Between the gear and the brake of a robot's large joint, one piece must hold the motor's stator and front shaft bearing in line with the gear, and pass 346 Nm of joint torque from the gear housing to the arm's casting. Distances run rearward from the gear housing's 126 mm end face: the gear's 110 mm ring stands 3 mm out of it and is to be centred, with screw heads up to 5.75 mm on a 100 mm circle; a 30 × 42 × 7 bearing lies from 9 to 16 mm and takes 220 N of thrust either way; the casting's bulkhead begins at 10 mm, 7 mm thick with a 108 mm bore; the stator's 94 mm core lies from 21 to 48 mm, its 90 mm windings from 16 to 53 mm, and a brake carrier closes the end at 57 mm, held by four M3 screws on a 101 mm circle. Twelve M4 screws and a 5 mm pin on a 118 mm circle join casting and gear housing through it, and two more M4 screws on that circle, whose heads lie in notches of the bulkhead, hold it to the gear housing alone; 1200 are needed yearly.

The piece is a row of seats on one axis, so it is turned from 6061, which also leads the stator's heat into the casting.

A 10 mm flange lies between gear housing and bulkhead. The twelve M4 screws, at about 4 kN each, carry 12 × 4000 × 0.15 × 0.059 = 425 Nm by friction, and a 5 mm pin fixes the angle. Inside the flange, a 110 mm seat takes the last 3 mm of the gear's ring, so motor and gear share one centre. The web begins 0.45 mm behind the screw heads.

The bearing goes in from the gear's side against a lip, and stands 0.15 mm proud so that a cap can clamp it. A groove in the web makes room for the windings, which shortens the joint. The wall round the stator is 6.8 mm. Only its first 7 mm fit the bulkhead closely; the rest is relieved, so the casting slides over easily. A 9 mm side hole lets the motor leads out.

The model, in CadQuery:

```python
"""Large motor barrel. z runs rearward from the joint's output face; the gear housing's end face, from which the brief measures, is at z = 81."""

import math
import cadquery as cq

SPIGOT_FIT = 0.04
PRESS = 0.005
LEAD_IN = 0.4
PITCH = {2: 0.4, 2.5: 0.45, 3: 0.5, 4: 0.7, 5: 0.8, 6: 1, 8: 1.25}
CLEARANCE = {2: 2.4, 2.5: 2.9, 3: 3.4, 4: 4.5, 5: 5.5, 6: 6.6, 8: 9}
HOLDER_PILOT = 1.5
CLAMP_NIP = 0.15  # the front shaft bearing stands proud of its seat by the nip
LEAD_HOLE = 9
BARREL_RELIEF = 0.2
DOWEL_PLAY = 0.05
CAP_T = 5
BEARING_LIP = 1.5

# catalogue sizes
screw, count = 5, 12
sensor_t, web = 10, 7.5
roller = (70, 100, 13)
cup_length = 28
spline_d, spline_t = 110, 14
body_d, body_pcd, body_screw = 126, 118, 4
pin_d, bulkhead_t = 5, 7
ball = (30, 42, 7)
stator_d, stack, end_turn = 94, 27, 5
barrel_d = 108
cap_screw = 3
seat_screw, seat_screw_l = 3, 10

# stations along z
ring_end = sensor_t + 0.5 + web
clamp_h = roller[2] / 2  # half the bearing's width, as its maker asks
roller_z = ring_end + 0.5 + clamp_h
roller_end = roller_z + roller[2]
cup_z = roller_end + clamp_h - 2.5
spline_z = cup_z + cup_length
spline_end = spline_z + spline_t
barrel_z, web_z, cap_z = spline_end - 3, spline_end + 0.6 * screw + 0.2, spline_end + 1
bulkhead_z = spline_end + bulkhead_t
front_bearing_z = cap_z + CAP_T
stator_z = front_bearing_z + ball[2]
stator_end = stator_z + stack + 2 * end_turn
barrel_end, brake_z = stator_end + 4, stator_end + 7.5
seat_end = brake_z + HOLDER_PILOT
cap_d = ball[1] + 18
seat_pcd = (stator_d + barrel_d) / 2


def chamfered(corners):
    """An outline of (r, z) corners; a third number cuts that corner back."""
    points = []
    for before, corner, after in zip([corners[-1], *corners], corners, [*corners[1:], corners[0]]):
        for other in (before, after) if len(corner) > 2 else ():
            share = corner[2] / math.dist(corner[:2], other[:2])
            points.append((corner[0] + (other[0] - corner[0]) * share, corner[1] + (other[1] - corner[1]) * share))
        if len(corner) == 2:
            points.append(corner)
    return points


def drills(pcd, n, d, z, depth, start=0):
    """Like holes on a pitch circle, running from z towards +z."""
    return (
        cq.Workplane("XY", origin=(0, 0, z))
        .polarArray(pcd / 2, start, 360, n)
        .circle(d / 2)
        .extrude(depth)
    )


# The front bearing goes in from the gear's side, against a lip.
seat, floor, web_end = ball[1] / 2, front_bearing_z + CLAMP_NIP, stator_z + BEARING_LIP
spline, pilot = spline_d / 2 - PRESS, barrel_d / 2 - SPIGOT_FIT
pilot_end, relief = bulkhead_z + bulkhead_t, barrel_d / 2 - BARREL_RELIEF
profile = [
    (cap_d / 2, web_z, LEAD_IN),
    (spline, web_z),
    (spline, barrel_z, LEAD_IN),
    (body_d / 2, barrel_z),
    (body_d / 2, bulkhead_z),
    (pilot, bulkhead_z),
    (pilot, pilot_end),
    (relief, pilot_end + 1),
    (relief, barrel_end, 0.3),
    (stator_d / 2, barrel_end, 0.3),
    (stator_d / 2, stator_z + end_turn),
    (stator_d / 2 - 1, stator_z + end_turn),
    (stator_d / 2 - 1, web_end),
    (seat - 2, web_end),
    (seat - 2, stator_z),
    (seat, stator_z),
    (seat, floor, LEAD_IN),
    (cap_d / 2, floor),
]
barrel = cq.Workplane("XZ").polyline(chamfered(profile)).close().revolve(360, (0, 0, 0), (0, 1, 0))

# the room in the barrel's web for the stator's end turns
recess_z = stator_z - 1
winding_recess = (
    cq.Workplane("XY", origin=(0, 0, recess_z))
    .circle((stator_d - 2.2) / 2)
    .circle((ball[1] + 5) / 2)
    .extrude(web_end - recess_z)
)
barrel = barrel.cut(winding_recess)

# barrel and housing screws share one pitch circle
spots = count + 2
flange_t = bulkhead_z - barrel_z
barrel = barrel.cut(drills(body_pcd, spots, CLEARANCE[body_screw], barrel_z, flange_t))

# one dowel through gear housing, barrel and bulkhead, halfway between two screws
pin_angle = 360 / spots * (count // 4) - 180 / spots
barrel = barrel.cut(drills(body_pcd, 1, pin_d + DOWEL_PLAY, barrel_z, flange_t, pin_angle))

# bearing cap screws, tapped through into the winding recess
barrel = barrel.cut(drills((ball[1] + cap_d) / 2, 4, cap_screw, front_bearing_z, ball[2] - 1, 45))

# seat screws: blind threads, with the tap drill's run-out under them
thread = math.ceil(seat_screw_l - (seat_end - barrel_end) + 1.5 * PITCH[seat_screw])
core_depth = thread + 3 * PITCH[seat_screw]
barrel = barrel.cut(drills(seat_pcd, 4, seat_screw, barrel_end - thread, thread, 15))
barrel = barrel.cut(drills(seat_pcd, 4, seat_screw - PITCH[seat_screw], barrel_end - core_depth, core_depth, 15))

# lead hole through the wall
lead_hole = (
    cq.Workplane("YZ", origin=(-barrel_d / 2, 0, stator_end - end_turn / 2))
    .circle(LEAD_HOLE / 2)
    .extrude((barrel_d - stator_d) / 2 + 0.5)
)
result = barrel.cut(lead_hole)
```
